We need a folding rotor blade for a toy quadcopter of up to 160 g. Two rotors of the four turn anticlockwise seen from above, and each carries two of these.

- The blade hangs on a steel shoulder screw, 2.8 mm across and 2.05 mm high under a 5 mm head. It swings freely and is thrown out by the spin.
- The hinge is 5.4 mm from the rotor's axis. Neighbouring rotor axes are at least 164 mm apart.
- Hover is near 6,000 rpm with 0.2 N of lift per blade; the top is 8,500 rpm with 0.4 N.
- It will hit walls, furniture and fingers, so it should give before it breaks and have no sharp edge.
- 800,000 a year.

Nylon bends in a crash where a stiffer plastic snaps, and it runs dry on the steel shoulder. The blade is injection moulded in one piece with its eye.

It reaches 58 mm from the hinge, for a rotor of 127 mm, which leaves at least 37 mm between neighbours. The chord is widest, 15.0 mm, at 28 mm out, which is 14.3 mm seen from above. The pitch falls from 20 deg near the root to 11 deg at the tip, because the tip moves faster. The edges are at least 0.6 mm thick, for fingers' sake. With square corners they would still be sharp, so the corners are rounded to 0.25 mm, along both edges and round the tip. Where the pitch is steepest, two such rounds take about 0.52 mm of the 0.6 mm, so there is little room for a larger one.

The eye is 1.9 mm high on a 2.05 mm shoulder, and its hole is 3.0 mm, so the blade finds its own line.

Spin sets the load there. About 0.6 g, with its centre 32 mm from the axis, pulls 15 N at 8,500 rpm. The eye's section beside the hole is (5.8 - 3.0) x 1.9 = 5.3 mm², so the stress is about 3 MPa.

The model, in CadQuery:

```python
"""Blade A."""

import math
import cadquery as cq

EYE_D = 5.8
EYE_H = 1.9
SHOULDER_D = 2.8
BLADE = [(1.9, 1.9, -1.9, 0.3, 4, 1.3), (4.5, 3.5, -3.4, 0.25, 13, 1.15), (8.5, 5.1, -4.8, 0.25, 19, 1.05), (15, 5.8, -7, 0.25, 20, 1),
         (28, 5.4, -8.9, 0.4, 17, 0.95), (41, 4.3, -7.7, 0.75, 14, 0.85), (52, 3.2, -4.8, 1.15, 12, 0.75),
         (58, 2, -2.1, 1.4, 11, 0.7)]  # from the hinge: leading edge, trailing edge, its height, pitch, thickness
BLADE_LAND, CAMBER = 0.6, 0.025
BLADE_EDGE = 0.25  # rounds the corners for fingers' sake; two must fit in the land


def blade_line(row, lift):
    """Points across the blade from the trailing to the leading edge: lift 0 underneath, 1 on top."""
    s, lead, trail, height, pitch, thick = row
    points = []
    for f in (0, 0.25, 0.5, 0.75, 1):
        belly = 4 * f * (1 - f)
        middle = height + BLADE_LAND / 2 + (lead - trail) * (f * math.tan(math.radians(pitch)) + CAMBER * belly)
        land = max(BLADE_LAND, thick - 0.45)
        points.append(cq.Vector(s, trail + f * (lead - trail), middle + (lift - 0.5) * (land + (thick - land) * belly)))
    return points


def make_blade_a():
    """Turns anticlockwise, seen from above. Origin: on the hinge, under the eye."""
    sections = []
    for row in BLADE:
        under, over = blade_line(row, 0), blade_line(row, 1)[::-1]
        sections.append(cq.Wire.assembleEdges([
            cq.Edge.makeSpline(under),
            cq.Edge.makeLine(under[-1], over[0]),
            cq.Edge.makeSpline(over),
            cq.Edge.makeLine(over[-1], under[0]),
        ]))
    eye = cq.Workplane("XY").circle(EYE_D / 2).circle((SHOULDER_D + 0.2) / 2).extrude(EYE_H)
    return (
        cq.Workplane(obj=cq.Solid.makeLoft(sections))
        .edges("not <X").fillet(BLADE_EDGE)  # all but the root's four edges, which lie inside the eye
        .union(eye)
    )


result = make_blade_a()
```
